- Closes the left end of a robot's hollow bridge and ties its upper and lower plates together.
- Datum: lower front corner of the bridge's end; y back, z up.
- The two plates are 98 mm deep and 10 thick, at z 0 to 10 and 122 to 132. Each has M4 threads 12 mm deep in its end, at y 18 and 80, mid-thickness.
- Three front cover sheets overlap this part. Their M3 screws sit 5 mm outboard of the bridge's end, at z 25, 65, 95 and 120.
- A motor inside comes within 3.8 mm of the bridge's end.
- People grab it when they move the robot: 150 N in any direction. No sharp edges, no proud screws.
- Quantity: 20 a year.

The end has to hold two plates apart and take cover screws in its front edge, so folded sheet won't do. I mill a flat piece from aluminium plate, 98 x 132 mm, flush with the bridge all round.

Ten millimetres of thickness puts the M3 threads in the middle of the front edge with 3.5 mm on each side. It also takes the M4 heads in 4.5 mm counterbores, so nothing stands proud outside. An M4 x 16 then has 10.5 mm in the bridge's thread. The inner face is left plain, because the motor is only 3.8 mm away.

A 150 N pull shared evenly by four M4 screws is under 40 N each. Pulled outward at one corner, the plate tips about its far upright edge. That corner is 98 mm from the edge and the nearest screw 80 mm, so this screw, even if it holds alone, takes 150 x 98 / 80 = about 184 N. An M4 holds over 2 kN, so four are plenty. The counterbores near top and bottom leave 0.9 mm to the edge, which is thin but carries nothing. At 132 mm long the piece fits a tumbler, which rounds its edges before powder coating.

The model, in CadQuery:

```python
"""Left end plate."""

import math
import cadquery as cq

PITCH = {2: 0.4, 2.5: 0.45, 3: 0.5, 4: 0.7, 5: 0.8, 6: 1, 8: 1.25}
CLEARANCE = {2: 2.4, 2.5: 2.9, 3: 3.4, 4: 4.5, 5: 5.5, 6: 6.6, 8: 9}
COUNTERBORE = {2: 4.4, 2.5: 5.2, 3: 6.2, 4: 8.2, 5: 9.8, 6: 11}
column_front = 380
bridge_z, face_t, end_t = (340, 472), 2, 10
beam_back = 478
beam_flange = 10
face_end_z = (365, 405, 435, 460)

depth = beam_back - column_front
height = bridge_z[1] - bridge_z[0]

end_screw_d, end_screw_grip = 4, 5.5
end_screws = [(z, y) for z in (beam_flange / 2, height - beam_flange / 2) for y in (18, depth - 18)]

face_screw_d, face_screw_length = 3, 8
face_screws = [(-end_t / 2, z - bridge_z[0]) for z in face_end_z]

# a blind thread runs 1.5 pitches past the tip, and its drill 2 more
pitch = PITCH[face_screw_d]
thread_depth = math.ceil(2 * (face_screw_length - face_t + 1.5 * pitch)) / 2

plate = cq.Workplane("XY").box(end_t, depth, height, centered=False).translate((-end_t, 0, 0))

# Clearance holes, counterbored from the outer face
plate = (
    plate.copyWorkplane(cq.Workplane("ZY", origin=(-end_t, 0, 0)))
    .pushPoints(end_screws)
    .cboreHole(CLEARANCE[end_screw_d], COUNTERBORE[end_screw_d], end_t - end_screw_grip)
)

# Threads in the front edge
plate = (
    plate.copyWorkplane(cq.Workplane("XZ"))
    .pushPoints(face_screws)
    .hole(face_screw_d, thread_depth)
    .copyWorkplane(cq.Workplane("XZ"))
    .pushPoints(face_screws)
    .hole(face_screw_d - pitch, thread_depth + 2 * pitch)
)

result = plate
```
